- Lies between a motor controller's board and its aluminium heat sink in a drone's rotor pod. It passes heat and keeps the board's live copper, up to 50.4 V, off the metal.
- Datum: the heat sink's middle. The sink's flat face measures 44 mm along x and 67 mm along y.
- Four M3 screws pass through board, pad and sink at x = ±16, y = ±30 and press them together.
- A power socket stands on the board from x = 23.5 outward. Along y the board runs on well past the sink.
- Both faces are flat but not ground; the pad must fill their unevenness.
- Warm, vibrating, replaced whenever the controller is.
- 20,000 a year.

Heat wants the layer thin, while uneven faces and live copper want it soft and unbroken. Silicone sheet 0.5 mm thick does both: it yields under the four screws, insulates and stands the warmth.

The pad is 44 × 70 mm. Along y it passes the sink's edges by 1.5 mm at each end, so the metal's edges there can't touch the board if the pad is laid a little askew. Along x it ends level with the sink, which keeps it clear of the power socket 1.5 mm away.

Four 3.4 mm holes let the screws through and also locate the pad during assembly. The corners are rounded to 1.5 mm, so they don't curl when it is peeled and placed. Everything is a flat outline with round holes, so a steel-rule die cuts it from sheet in one stroke.

The part in CadQuery (millimetres):

```python
"""Thermal pad. The origin is on the rotor's axis; the heat sink's middle is at x = 10, y = 0."""

import cadquery as cq

CLEAR = {3: 3.4, 4: 4.5, 5: 5.5}
ESC_SCREWS = [(x, y) for x in (-6, 26) for y in (30, -30)]
SINK_X = (-12, 32)
SINK_HALF = 33.5
PAD_T = 0.5

result = (
    cq.Workplane("XY")
    .center(sum(SINK_X) / 2, 0)
    .rect(SINK_X[1] - SINK_X[0], 2 * (SINK_HALF + 1.5))
    .extrude(PAD_T)
    .edges("|Z")
    .fillet(1.5)
    .faces(">Z")
    .workplane(origin=(0, 0, PAD_T))
    .pushPoints(ESC_SCREWS)
    .hole(CLEAR[3])
)
```
